This link carries a robot's wrist from its elbow.
- Datum: the elbow axis in the arm's mid-plane; x toward the wrist, y sideways.
- Root: a turning flange facing +x at x = 192.7, pilot 89, twelve M5 on a 56 circle, 4 mm dowel on that circle, midway between two screws. The elbow's body, 124 across, ends at x = 150. Out of it stands the drive's bearing, 110 across, to x = 172.7 with its screw heads.
- Wrist: a flange facing −y at x = 570, y = −95, pilot 64, six M4 on a 36 circle, 3 mm dowel on it, midway between two screws. The wrist's body ends at y = −62. Its drive's bearing, 80 across, stands out to y = −79.5 with its screw heads.
- Seams: a lip seal is pressed into the link's mouth at each end and runs on the body's face. Its seat is 117 across and 4 deep at the root, 85 and 3 at the wrist.
- The wrist and its tool end swing ±150° about that axis and reach 65 mm either side of the mid-plane. Leave them free.
- Cables pass inside from root to wrist.
- Load: 150 N, 181 beyond the wrist axis.
- Coolant splashes, IP54; both flanges are fitted and removed with hand tools.
- 120 a year.

The root lies on the mid-plane, but the wrist must swing there, so the link bends sideways in an S. From x = 420 to the wrist hub, its inner side lies at about y = −93, clear of the 65 that the tool end sweeps.

A curved, closed tube with cables inside suits a sand casting round one core: A356, walls 5 mm, T6, then milled only at the two hubs. At x = 420 the section is roughly 89 × 54. There 150 N × 331 mm gives 50 N m, under 5 MPa, so pouring and stiffness set the wall.

The screws are driven from inside the link. Opposite the root flange is a 67 mm opening, which passes the M5 heads at 64.5 across. Opposite the wrist flange is one of 50, for heads at 43. Both have threads for a sealed cover. The webs under the screws are 10 and 8 mm thick.

The model, in build123d:

```python
"""Forearm."""

import math
from types import SimpleNamespace as Sizes
from build123d import *

LEAD = 0.5  # lead-in chamfer
PITCH = {2.5: 0.45, 3: 0.5, 4: 0.7, 5: 0.8, 6: 1, 8: 1.25, 10: 1.5, 12: 1.75}
CORE = {2.5: 2.05, 3: 2.5, 4: 3.3, 5: 4.2, 6: 5, 8: 6.8, 10: 8.5, 12: 10.2}
CLEAR = {2.5: 2.9, 3: 3.4, 4: 4.5, 5: 5.5, 6: 6.6, 8: 9, 10: 11, 12: 13.5}
FOREARM = 570
SEAM = 1  # gap between a housing and the link that it turns
SHIELD_T = 7
READER_T = 8.5
CASE_SCREWS, SPLINE_SCREWS = 12, 16  # as the gear sets are drilled
PILOT = 4  # depth to which an output flange centres its link
GUIDE = 2  # thickness of the encoder reader's plate, whose bore centres the hollow shaft's tail
ENCODER = Sizes(gap=0.5, width=5, screw=(2.5, 4), angles=(180, 270))
TUBE_LIP = 1.5  # the hollow shaft bottoms on it in the output flange, which sets the output encoder's air gap


def drive_size(**given):
    """One size of joint drive. Levels run along its axis from the seat in the housing, + toward the output."""
    s = Sizes(**given)
    s.z_hat = s.flange + s.hat
    s.z_race = s.z_hat + s.race_width
    s.z_spline = s.z_race + s.spline_width
    s.z_out = s.z_spline + s.output_t
    s.z_stack = -1 - s.winding
    s.z_rear = s.z_stack - s.stack - s.winding - 3
    s.z_shield = s.z_rear - SHIELD_T
    s.z_hub = s.z_shield - s.brake_length - 0.5
    s.z_reader = s.z_shield - s.spacer
    s.z_board = s.z_reader - READER_T
    s.z_ring = s.z_reader - GUIDE - ENCODER.gap
    s.z_heads = s.z_race + s.screw + 0.5
    s.z_pocket = s.z_spline + s.nose[2] + 0.6
    s.output_d = s.spline_d + 4
    s.hat_bore = s.carrier_d - 2
    s.hat_spigot = s.hat_bore + 4
    s.tube_seat = s.tube[0] - 0.5
    s.z_lip = s.z_out - TUBE_LIP
    s.link_bore = s.tube[1] + 13
    s.reader_r = s.nose[0] / 2 + 8
    s.signal_r = s.reader_r + 8
    s.case_holes = ring_of(s.case_circle, CASE_SCREWS, 180 / CASE_SCREWS)
    s.tack_holes = ring_of(s.case_circle, 2, 0)
    s.spline_holes = ring_of(s.spline_circle, SPLINE_SCREWS, 180 / SPLINE_SCREWS)
    s.link_holes = ring_of(s.link_circle, s.link_count, 180 / s.link_count)
    s.dowel_hole = [(-s.link_circle / 2, 0)]
    s.spacer_holes = ring_of((s.carrier_d + s.stator_d) / 2 - 1, 4, 45)
    s.brake_holes = ring_of(s.brake_d - 7, 3, 90)
    s.sockets = ring_of(2 * s.socket_r, 4, 0)[:3]
    return s


def ring_of(d, count, start):
    """Places on a bolt circle."""
    return [(d / 2 * math.cos(math.radians(start + 360 * k / count)), d / 2 * math.sin(math.radians(start + 360 * k / count))) for k in range(count)]


MEDIUM = drive_size(size=25, ratio=120, d=110, case_circle=102, screw=4, case_screw=40, tack_screw=30, spline_screw=25, sink=12, ring=17, flange=8, hat=3,
                    race_width=20.7, race_bore=68, race_d=87, seal=(94, 4), flex_d=63, flex_t=0.7, spline_d=85, spline_width=10, spline_circle=77,
                    output_t=13, link_circle=56, link_count=12, link_thread=5, link_screw=20, web=10, dowel=(4, 10), carrier_d=93, stator_d=76, stator_bore=46,
                    stack=24, winding=5, bearing=(30, 42), nose=(25, 37, 7), hub_d=27, shaft_bore=21, tube=(20, 16), ring_seat=18, sleeve=14, brake_d=64, brake_length=19,
                    brake_screw=25, spacer=25, lead=4, socket_r=35, pole_pitch=9.5, core=4, plug_r=44, seam_seal=(111, 117, 4), rated=140, peak=200, speed=180)
SMALL = drive_size(size=17, ratio=120, d=80, case_circle=74, screw=3, case_screw=35, tack_screw=25, spline_screw=20, sink=11, ring=15, flange=7, hat=2.5,
                   race_width=17, race_bore=47, race_d=62, seal=(68, 3), flex_d=43, flex_t=0.6, spline_d=60, spline_width=6.5, spline_circle=54,
                   output_t=11, link_circle=36, link_count=6, link_thread=4, link_screw=16, web=8, dowel=(3, 8), carrier_d=66, stator_d=50, stator_bore=31,
                   stack=14, winding=4, bearing=(20, 32), nose=(17, 26, 5), hub_d=18.5, shaft_bore=14, tube=(13, 10), ring_seat=11.5, sleeve=9, brake_d=45, brake_length=14,
                   brake_screw=20, spacer=20, lead=3, socket_r=25, pole_pitch=3, core=2, plug_r=27, seam_seal=(81, 85, 3), rated=37, peak=70, speed=180)


def cap_size(r, height, opening, screw, screw_r, count=2):
    return Sizes(r=r, height=height, opening=opening, screw=screw, holes=ring_of(2 * screw_r, count, 90), lip=2 * screw + 4, thread=2 * screw)


WRIST_CAP, ROOT_CAP = cap_size(40, 8, 25, 3, 31), cap_size(44, 7, 33.5, 3, 38.5)
ELBOW = Sizes(drive=MEDIUM, r=70, front_r=62, leg_r=67, leg_end_r=62, leg=150, front=82, rear=62, slant=10, blend=22, wall=5, cap=cap_size(69, 11, 53, 4, 60, 4))
WRIST = Sizes(drive=SMALL, r=51, front_r=45, leg_r=46.5, leg_end_r=44, leg=120, front=62, rear=48, slant=10, blend=14, wall=4.5, cap=cap_size(50, 8, 37, 3, 43, 4))
HUB_BLEND = 12
LINK_WALL = 5
HORN = [(151, -62, 0, 62, 62, 2), (186, -101, -7, 63, 63, 2.15), (225, -128, -29, 59, 62, 2.3), (270, -140, -61, 38, 57, 2.4), (325, -146, -90, -2, 50, 2.4),
        (385, -149, -108, -41, 46, 2.4), (447, -147, -115, -63, 43, 2.4), (510, -141, -114, -69, 41, 2.4), (FOREARM, -134, -108, -70, 39, 2.4)]
SCOOP = [(228, -47), (262, -52), (300, -67), (350, -84), (420, -93), (500, -94), (600, -84)]
SCOOP_CAMBER, SCOOP_EDGE, SCOOP_DRAFT = 9, 6, 4
CAST_STOCK = 2  # a heat treater brings the castings to T6 before they are milled; the wax fillets of the core boxes are left out
TO_FRONT = Rot(90, 0, 0)
TO_END = Rot(0, 90, 0)


def barrel_seat(m):
    return Pos(0, m.drive.sink - m.front, 0) * TO_FRONT


def leg_seat(m):
    return Pos(m.leg - m.drive.sink, 0, 0) * TO_END


def hub(drive, seat, mouth_r, end_r, length, cap):
    """The end of a link that is screwed to a drive's output, and the face for its cap."""
    mouth = drive.sink + SEAM
    return Sizes(drive=drive, seat=seat, mouth=mouth, mouth_r=mouth_r, end_r=end_r, end=mouth + length, cap=cap, cap_at=seat * Pos(0, 0, mouth + length))


ROOT_HUB = hub(MEDIUM, leg_seat(ELBOW) * Rot(0, 0, -90), 62, 62, SCOOP[0][0] - HORN[0][0], ROOT_CAP)
WRIST_HUB = hub(SMALL, Pos(FOREARM, 0, 0) * barrel_seat(WRIST) * Rot(0, 0, 180), 45, 41, 79, WRIST_CAP)


def broken(points):
    """A profile of (r, z) corners, with a chamfer in place of each corner marked "c"."""
    out = []
    for before, corner, after in zip(points[-1:] + points, points, points[1:] + points[:1]):
        if corner[-1] == "c":
            for other in (before, after):
                k = LEAD / math.dist(corner[:2], other[:2])
                out.append((corner[0] + k * (other[0] - corner[0]), corner[1] + k * (other[1] - corner[1])))
        else:
            out.append(corner)
    return out


def outline_of(points, plane=Plane.XY):
    """A face through the corners; a third number is the radius of the arc that arrives at its corner."""
    with BuildSketch(plane) as sketch:
        with BuildLine():
            for a, b in zip(points, points[1:] + points[:1]):
                RadiusArc(a[:2], b[:2], b[2]) if len(b) > 2 else Line(a[:2], b[:2])
        make_face()
    return sketch.sketch


def turned(profile, at=Location(), mode=Mode.ADD):
    """Revolves an (r, z) profile about the z axis of a frame."""
    revolve(at * outline_of(broken(profile), Plane.XZ), Axis.Z.located(at), mode=mode)


def band(bore, d, z0, z1):
    """The profile of a plain ring."""
    return [(bore / 2, z0), (d / 2, z0), (d / 2, z1), (bore / 2, z1)]


def drill(places, d, top, depth, at=Location()):
    """Holes down from the level top."""
    with Locations(*[at * Pos(x, y, top) for x, y in places]):
        Cylinder(d / 2, depth, align=(Align.CENTER, Align.CENTER, Align.MAX), mode=Mode.SUBTRACT)


def core_depth(size, depth):
    """How deep the tap drill goes for a blind thread."""
    return depth + 2 * PITCH[size]


def tap(places, size, top, depth, at=Location()):
    """Blind threads down from the level top."""
    drill(places, size, top, depth, at)
    drill(places, CORE[size], top, core_depth(size, depth), at)


def block(size, z=0, at=(0, 0), r=0, mode=Mode.ADD):
    """A box standing on the level z, with upright edges of radius r."""
    with BuildSketch(Plane.XY.offset(z)) as sketch:
        with Locations(at):
            RectangleRounded(size[0], size[1], r) if r else Rectangle(size[0], size[1])
    extrude(sketch.sketch, amount=size[2], mode=mode)


def bulge(drop, length):
    """Radius of the arc that falls by drop over length from its crest."""
    return (drop**2 + length**2) / (2 * drop)


def cap_seat(cap, at, depth):
    """The opening that a cap closes, and the threads for its screws."""
    turned([(0, -depth), (cap.opening, -depth), (cap.opening, -LEAD), (cap.opening + LEAD, 0), (0, 0)], at, Mode.SUBTRACT)
    tap(cap.holes, cap.screw, 0, cap.thread, at)


def socket_steps(s):
    """The bores in a link that hold the seam's seal, clear a drive's bearing and centre it on the output flange, from the mouth inward."""
    mouth, seal, floor, pilot = s.sink + SEAM, s.seam_seal[1] / 2, s.sink + SEAM + s.seam_seal[2], s.output_d / 2
    return [(seal + LEAD, mouth), (seal, mouth + LEAD), (seal, floor), (s.d / 2 + 1, floor), (s.d / 2 + 1, s.z_heads), (pilot + LEAD, s.z_heads),
            (pilot + LEAD, s.z_out - PILOT - LEAD), (pilot, s.z_out - PILOT), (pilot, s.z_out), (s.link_bore / 2, s.z_out)]


def output_holes(s, seat):
    """Screw holes and the dowel hole in a link's web."""
    drill(s.link_holes, CLEAR[s.link_thread], s.z_out + s.web, s.web, seat)
    drill(s.dowel_hole, s.dowel[0], s.z_out + s.web, s.web, seat)


def hub_skin(h):
    arc = 3 * bulge(h.mouth_r - h.end_r, h.end - h.mouth)
    turned([(0, h.mouth), (h.mouth_r, h.mouth), (h.end_r, h.end, -arc), (0, h.end)], h.seat * Rot(0, 0, 180))


def hub_seams(link):
    """Where a link's loft runs into its hubs."""
    return [edge for face in link.faces().filter_by(GeomType.REVOLUTION) for edge in face.edges().filter_by(GeomType.BSPLINE)]


def hub_room(h):
    """Keeps the metal round a hub's socket and lip, and opens the room between them."""
    floor, lip = h.drive.z_out + h.drive.web + CAST_STOCK, h.end - h.cap.lip
    turned([(0, 0), (h.mouth_r - 1.5, 0), (h.mouth_r - 2.5, floor), (0, floor)], h.seat * Rot(0, 0, 180), Mode.SUBTRACT)
    turned([(0, lip), (h.end_r - 1.5, lip), (h.end_r - 1.5, h.end + 20), (0, h.end + 20)], h.seat * Rot(0, 0, 180), Mode.SUBTRACT)
    turned([(0, floor), (h.end_r - LINK_WALL + 3, floor), (h.end_r - LINK_WALL + 0.5, lip), (0, lip)], h.seat * Rot(0, 0, 180))


def hub_machining(h):
    s = h.drive
    turned([(0, h.mouth), *socket_steps(s), (s.link_bore / 2, s.z_out + s.web + 1), (0, s.z_out + s.web + 1)], h.seat, Mode.SUBTRACT)
    cap_seat(h.cap, h.cap_at, h.end - s.z_out - s.web)
    output_holes(s, h.seat)


def horn_section(k, wall):
    x, outer, widest, inner, half, fullness = HORN[k]
    before, after = HORN[max(k - 1, 0)], HORN[min(k + 1, len(HORN) - 1)]
    outer += wall * math.hypot(1, (after[1] - before[1]) / (after[0] - before[0]))
    points = []
    for c, s in ring_of(2, 16, 0):
        reach = (abs(c) ** fullness + abs(s) ** fullness) ** (-1 / fullness)
        points.append((x, widest + reach * c * (inner - wall - widest if c > 0 else widest - outer), reach * s * (half - wall)))
    return Face(Wire([Edge.make_spline(points, periodic=True, parameters=list(range(17)))]))


def scoop(wall, face):
    """What is cut from the forearm to clear the root cap and the wrist, from x = face on."""
    sections = []
    for z in (-80, 0, 80):
        start = face - SCOOP_DRAFT * abs(z) / 80
        line = [(start if k == 0 else x, y - wall - SCOOP_CAMBER * abs(z) / 80, z) for k, (x, y) in enumerate(SCOOP)]
        back = Wire.make_polygon([line[-1], (line[-1][0], 90, z), (start, 90, z), line[0]], close=False)
        sections.append(Wire([Edge.make_spline(line), *back.edges()]))
    return Solid.make_loft(sections)


def forearm_skin():
    with BuildPart() as skin:
        loft([horn_section(k, 0) for k in range(len(HORN))])
        add(scoop(0, SCOOP[0][0] - 0.5), mode=Mode.SUBTRACT)
        fillet([e for e in skin.edges() if e.bounding_box().size.X > 200 and abs(e.center().Z) > 20], SCOOP_EDGE)
        turned(band(0, 2 * ROOT_CAP.r + 1, -6, 0), ROOT_HUB.cap_at)
        hub_skin(WRIST_HUB)
        fillet(hub_seams(skin), HUB_BLEND)
    return skin.part


def forearm_room():
    floor = HORN[0][0] - ROOT_HUB.mouth + MEDIUM.z_out + MEDIUM.web + CAST_STOCK
    with BuildPart() as room:
        loft([horn_section(k, LINK_WALL) for k in range(len(HORN))])
        add(scoop(LINK_WALL + 1, SCOOP[0][0] - ROOT_CAP.lip), mode=Mode.SUBTRACT)
        split(bisect_by=Plane.YZ.offset(floor - 18), keep=Keep.TOP)
        block((40, 150, 160), -80, (floor - 20, 75 - MEDIUM.output_d / 2 - 7), mode=Mode.SUBTRACT)
        hub_room(WRIST_HUB)
    return room.part


with BuildPart() as arm:
    add(forearm_skin())
    add(forearm_room(), mode=Mode.SUBTRACT)
    hub_machining(ROOT_HUB)
    hub_machining(WRIST_HUB)

result = arm.part
```
